This part joins a robot's elbow housing to its wrist drive. Distances x in mm run forward from the elbow axis, along the forearm's axis.

- Rear, x 274: housing bore 172, sixteen M8 on a 192 circle, 8 mm dowel below.
- Bearing 72 x 12 at x 274 to 286; its retainer enters from x 268, with four M5 on 88.
- Front, x 893: spigot 128 x 7, sixteen M8 on 170, 8 mm dowel on the right.
- A 52 mm shaft turns inside.
- Left brackets: faces 84 from the axis, M8 at x 421 (±22 high) and x 492 (6 and 36 high).
- Underneath, a rubber stop 70 mm long on the lower arm comes up at x 798 to 868 when the forearm folds; its rear end leads by 7 mm.
- Name plate on the right, x 434 to 644, four M4.
- On top, integrators want two M10 and one M6 thread.
- Bending: 7.8 kN m at the rear in an emergency stop. Low weight matters. Oil behind the rear joint. 150 a year.

Weight out here loads every joint behind it, so the part is aluminium A356. Flanges, bosses and a long bore in one piece call for a sand casting with a straight core, turned at both ends.

The barrel is 144 mm outside with an 11 mm wall. Its section modulus is 142 cm³, so 7.8 kN m gives 55 MPa. Toward the rear it swells to 168 mm and runs into the flange.

At the rear joint the worst bolt sees 4 x 7,800 / (16 x 0.192) = 10 kN, well under an M8's 29 kN preload. The flanges are 18 and 28 mm thick and faced on their backs, so that wide washers lie flat on the soft metal.

A 6 mm spigot centres the rear, and a recess 8 mm deep takes the front spigot. Chamfers at the rear seat and front recess leave room for O-rings.

Bracket pads and the threads on top stand on cast bosses, which keeps their blind holes out of the bore. A raised double bead at x 782 is there to meet the stop, but it ends at x 794, and from the stop's present place the rubber comes up ahead of it. The front flange stands 23 mm proud of the barrel, so its rim at x 865 strikes the rubber's front end while the rear end is still 15 mm off the barrel; the bolt heads come next. A bead 4 mm high can't prevent that anywhere under the rubber, and one over 15 mm high would bar the way of the front bolts, which go in from behind their flange. So the bead stays at x 782, and the lower arm's designer is asked to move the stop 50 mm toward the elbow and 9 mm further out, before that arm's pattern is made. It then lands across the bead, at x 749 to 819, at the same fold angle. If the stop stays where it is, the flange still strikes it.

CAD program (CadQuery, mm):

```python
"""Forearm tube."""

import math
import cadquery as cq

FOREARM_RISE, FOREARM_LENGTH = 180, 1230
BRACKET = 6
TUBE_ROOT = 268
GEAR_CASE_FRONT = 274
GEAR_CASE_BORE = 172
TUBE_R, TUBE_WALL, TUBE_BEAD, TUBE_PAD = 72, 11, 782, 84
ROOT_FLANGE, ROOT_CIRCLE, ROOT_R, ROOT_BEARING_X = 18, 192, 84, TUBE_ROOT + 6
NOSE_FLANGE, NOSE_CIRCLE, NOSE_SPIGOT, FLANGE_FILLET = 28, 170, 128, 3
NAME_PLATE_X = 434
NAME_PLATE_LENGTH = 210
NAME_PLATE_TURN = 170
ROLL_REAR = -337
PITCH = {3: 0.5, 4: 0.7, 5: 0.8, 6: 1, 8: 1.25, 10: 1.5, 12: 1.75, 16: 2, 20: 2.5, 40: 1.5}
CLEARANCE = {3: 3.4, 4: 4.5, 5: 5.5, 6: 6.6, 8: 9, 10: 11, 12: 13.5, 16: 17.5}
SNUG = 0.016
SPIGOT_SLIP = 0.12
CORNER_SEAL = {1.5: 2.05, 2: 2.75}  # an O-ring's cord, and the chamfer that squeezes it by a fifth at the root of a spigot


def outline(sketch, corners):
    """A closed wire through corners (x, y) or (x, y, radius); the first corner is sharp."""
    spots = [cq.Vector(c[0], c[1]) for c in corners]
    sketch = sketch.moveTo(spots[0].x, spots[0].y)
    for k in range(1, len(corners)):
        here = spots[k]
        if len(corners[k]) < 3:
            sketch = sketch.lineTo(here.x, here.y)
            continue
        radius = corners[k][2]
        back = (spots[k - 1] - here).normalized()
        on = (spots[(k + 1) % len(spots)] - here).normalized()
        half = back.getAngle(on) / 2
        reach = radius / math.tan(half)
        start, end = here + back * reach, here + on * reach
        middle = here + (back + on).normalized() * (radius / math.sin(half) - radius)
        sketch = sketch.lineTo(start.x, start.y).threePointArc((middle.x, middle.y), (end.x, end.y))
    return sketch.close()


def around(x, r, angle):
    """A point at a radius from the forearm's axis."""
    a = math.radians(angle)
    return (x, r * math.cos(a), FOREARM_RISE + r * math.sin(a))


def blind_hole(at, out, d, depth, drill_d, drill_depth):
    """A blind hole from a mouth that looks along out, with the drill's end beyond it."""
    profile = [
        (0, 1), (d / 2, 1), (d / 2, -depth), (drill_d / 2, -depth),
        (drill_d / 2, -drill_depth), (0, -drill_depth - 0.3 * drill_d),
    ]
    tool = cq.Workplane("XZ").polyline(profile).close().revolve(360, (0, 0), (0, 1))
    return tool.val().moved(cq.Plane(at, normal=out).location)


def tapped(at, out, d, depth):
    return blind_hole(at, out, d, depth, d - PITCH[d], depth + 3 * PITCH[d])


def reamed(at, out, d, depth):
    return blind_hole(at, out, d, depth, d - 0.2, depth + 0.5)


TUBE = (0, 0, FOREARM_RISE)  # the forearm's axis, from the elbow
TUBE_END = FOREARM_LENGTH + ROLL_REAR
TUBE_BOSSES, NOSE_BOSS = (578, 684), 834
BRACKET_BOSSES = [(x, FOREARM_RISE + z) for x, z in ((421, 22), (421, -22), (492, 36), (492, 6))]  # two for the junction bracket and two for the outrigger

# the turned outside, as (x, radius)
root, nose = GEAR_CASE_FRONT + ROOT_FLANGE + 2, TUBE_END - NOSE_FLANGE - 2
spigot_r = (GEAR_CASE_BORE - SPIGOT_SLIP) / 2
beads = [(TUBE_BEAD + x, TUBE_R + rise, 2) for x, rise in ((-12, 0), (-8, 4), (-3, 4), (0, 1), (3, 4), (8, 4), (12, 0))]
tube = outline(cq.Workplane("XY", origin=TUBE), [
    (TUBE_ROOT, 0), (TUBE_ROOT, spigot_r), (GEAR_CASE_FRONT, spigot_r), (GEAR_CASE_FRONT, 106),
    (root, 106, 3), (root, ROOT_R, 3), (GEAR_CASE_FRONT + 100, TUBE_R, 200), *beads,
    (nose, TUBE_R, 3), (nose, 94, 3), (TUBE_END - 8, 104, 4), (TUBE_END, 104), (TUBE_END, 0),
]).revolve(360, (0, 0), (1, 0))

# bosses, as (radius, height)
for x in TUBE_BOSSES:
    boss = outline(cq.Workplane("XZ", origin=(x, 0, FOREARM_RISE)), [(0, 60), (15, 60), (13, TUBE_R + 14, 3), (0, TUBE_R + 14)])
    tube = tube.union(boss.revolve(360, (0, 0), (0, 1)))
boss = outline(cq.Workplane("XZ", origin=(NOSE_BOSS, 0, FOREARM_RISE)), [(0, 60), (8, 60), (7, TUBE_R + 14, 2), (0, TUBE_R + 14)])
tube = tube.union(boss.revolve(360, (0, 0), (0, 1)))
for x, z in BRACKET_BOSSES:
    boss = outline(cq.Workplane("XY", origin=(x, 0, z)), [(0, 46), (14, 46), (12, TUBE_PAD, 2), (0, TUBE_PAD)])
    tube = tube.union(boss.revolve(360, (0, 0), (0, 1)))

# the room inside, with the bearing's seat at the root and the spigot's at the nose
bore, lead = TUBE_R - TUBE_WALL, CORNER_SEAL[1.5]
bearing_r, nose_r = (72 + SNUG) / 2, NOSE_SPIGOT / 2
room = outline(cq.Workplane("XY", origin=TUBE), [
    (TUBE_ROOT, 0), (TUBE_ROOT, bearing_r + lead), (TUBE_ROOT + lead, bearing_r),
    (ROOT_BEARING_X + 12, bearing_r), (ROOT_BEARING_X + 12, 31), (GEAR_CASE_FRONT + 18, 31),
    (GEAR_CASE_FRONT + 18, bore + 8, 6), (GEAR_CASE_FRONT + 100, bore, 200),
    (TUBE_END - 8, bore), (TUBE_END - 8, nose_r), (TUBE_END - lead, nose_r),
    (TUBE_END, nose_r + lead), (TUBE_END, 0),
]).revolve(360, (0, 0), (1, 0))
tube = tube.cut(room)

# the flanges' backs
FLANGE_BACKS = [(ROOT_R, GEAR_CASE_FRONT + ROOT_FLANGE + FLANGE_FILLET), (TUBE_R, TUBE_END - NOSE_FLANGE - FLANGE_FILLET)]
for r, x in FLANGE_BACKS:
    groove = (
        cq.Workplane("XY", origin=TUBE)
        .pushPoints([(x, (r + 120) / 2)])
        .slot2D(120 - r, 2 * FLANGE_FILLET, 90)
        .revolve(360, (0, 0), (1, 0))
    )
    tube = tube.cut(groove)

# the flanges' bolt holes
tube = tube.cut(
    cq.Workplane("YZ", origin=(GEAR_CASE_FRONT, 0, FOREARM_RISE))
    .polarArray(ROOT_CIRCLE / 2, 11.25, 360, 16)
    .circle(CLEARANCE[8] / 2)
    .extrude(ROOT_FLANGE + 1)
)
tube = tube.cut(
    cq.Workplane("YZ", origin=(TUBE_END, 0, FOREARM_RISE))
    .polarArray(NOSE_CIRCLE / 2, 11.25, 360, 16)
    .circle(CLEARANCE[8] / 2)
    .extrude(-(NOSE_FLANGE + 1))
)

BACK_SHEET = 2
RETAINER = 12
holes = [
    # dowels
    reamed(around(GEAR_CASE_FRONT, ROOT_CIRCLE / 2, 270), (-1, 0, 0), 8, 10.5),
    reamed(around(TUBE_END, NOSE_CIRCLE / 2, 180), (1, 0, 0), 8, 10.5),
]
for x, d in zip((*TUBE_BOSSES, NOSE_BOSS), (10, 10, 6)):  # for the user's equipment
    holes.append(tapped((x, 0, FOREARM_RISE + TUBE_R + 14), (0, 0, 1), d, 14))
for angle in (45, 135, 225, 315):  # the bearing's retainer
    holes.append(tapped(around(TUBE_ROOT, 88 / 2, angle), (-1, 0, 0), 5, 25 - RETAINER + 2 * PITCH[5]))
for x, z in BRACKET_BOSSES[:2]:  # the junction bracket
    holes.append(tapped((x, TUBE_PAD, z), (0, 1, 0), 8, 20 - BRACKET - BACK_SHEET + 2 * PITCH[8]))
for x, z in BRACKET_BOSSES[2:]:  # the outrigger
    holes.append(tapped((x, TUBE_PAD, z), (0, 1, 0), 8, 20 - BRACKET + 2 * PITCH[8]))
for angle in (NAME_PLATE_TURN - 23, NAME_PLATE_TURN + 23):  # the name plate
    out = (0, math.cos(math.radians(angle)), math.sin(math.radians(angle)))
    for x in (10, NAME_PLATE_LENGTH - 10):
        holes.append(tapped(around(NAME_PLATE_X + x, TUBE_R, angle), out, 4, 6 - 1.1 + 2 * PITCH[4]))

for hole in holes:
    tube = tube.cut(hole)

result = tube
```
